In a toy robot's leg, a link runs parallel to the thigh and keeps the boot upright while the leg swings ±16°. Heights are below the upper pivot, at mid-stride.

The upper pivot is a 4.5 mm steel shaft, and in the link's plane the thigh stays 4.2 mm from its axis. The lower is a 3 mm steel dowel at 57 mm, in a gap 3.4 mm wide. At the end of the stride a flat side of the thigh comes within 3.6 mm of the dowel's axis.

A ledge fixed to the thigh crosses the link's path. It is 5.2 mm wide, from 28.5 to 30.3 mm down, and moves 3.0 mm up and down along the link and 0.4 mm sideways. At mid-stride its middle lies 0.25 mm ahead of the link's, and toward either end of the stride it moves back. A spring 5.4 mm across stands on it and has to push the link upward; it must be 13 mm long at mid-stride.

The link takes 26 N either way when the robot rests on one toe or heel, plus up to 9.5 N from the spring. No lubrication in service. 120,000 a year, two per robot.

A flat strip with two eyes does the job, with a window in it for the ledge and the spring. It is injection moulded in acetal, which runs dry on steel pins. At 3 mm thick it has 0.2 mm on each side in the lower gap.

The window is 6 mm wide and runs from 15.5 to 33.5 mm below the upper pivot. Its top is 13 mm above the ledge, as the spring needs, and its bottom still clears the ledge by just over 0.1 mm at the end of the travel. Until the dowel is in, the ledge also keeps the link in place.

The bars beside the window are 1.7 mm wide. The weakest section is the upper eye, with 7.6 mm² left beside its chamfered bore: 35.5 / 7.6 = 4.7 MPa.

The lower eye is 6.4 mm across and passes the thigh with 0.4 mm. The upper eye has more room and is 7.4 mm. The bores are 3.1 and 4.7 mm, with 0.5 mm chamfers to lead the pins in.

CAD program (CadQuery, mm):

```python
"""Leg link. Its top eye is at the origin, with z up; HIP_Z, KNEE_Z and SPRING_WINDOW are heights above the floor. The thigh's ledge stands in its window, and holds it there against the spring until it is pinned."""

import cadquery as cq

HIP_Z = 147
KNEE_Z = 90
THIGH = HIP_Z - KNEE_Z
PLAY = 0.2
LINK_T = 3
LINK_W = 5.2
EYE_D = 7.4
EYE_LEAD = 0.5
PIN_EYE_D = 6.4  # the link's lower eye, which clears the flat side of the thigh through the whole stride
LINK_PIN_D = 3
HIP_SHAFT_D = 4.5
SPRING_WINDOW = (113.5, 131.5)
SPRING_WINDOW_W = 6
WINDOW_BAR = 1.7


def both(points):
    """An outline from its right half."""
    return [*points, *((-p[0], *p[1:]) for p in points[::-1] if p[0])]


low, high = (z - HIP_Z for z in SPRING_WINDOW)
bar, wide = LINK_W / 2, SPRING_WINDOW_W / 2 + WINDOW_BAR
window = (
    cq.Workplane("YZ", origin=(0, 0, (low + high) / 2))
    .rect(SPRING_WINDOW_W, high - low)
    .extrude(LINK_T / 2, both=True)
    .edges("|X")
    .fillet(0.3)
)
result = (
    cq.Workplane("YZ")
    .polyline(both([(bar, -THIGH), (bar, low - 5), (wide, low - 1.5), (wide, high + 1.5), (bar, high + 5), (bar, 0)]))
    .close()
    .extrude(LINK_T / 2, both=True)
    .moveTo(0, 0)
    .circle(EYE_D / 2)
    .extrude(LINK_T / 2, both=True)
    .moveTo(0, -THIGH)
    .circle(PIN_EYE_D / 2)
    .extrude(LINK_T / 2, both=True)
    .cut(window)
    .moveTo(0, 0)
    .circle((HIP_SHAFT_D + PLAY) / 2)
    .extrude(LINK_T / 2, both=True, combine="cut")
    .moveTo(0, -THIGH)
    .circle((LINK_PIN_D + PLAY / 2) / 2)
    .extrude(LINK_T / 2, both=True, combine="cut")
    .edges("%CIRCLE")
    .filter(lambda edge: edge.IsClosed())
    .chamfer(EYE_LEAD)
)
```
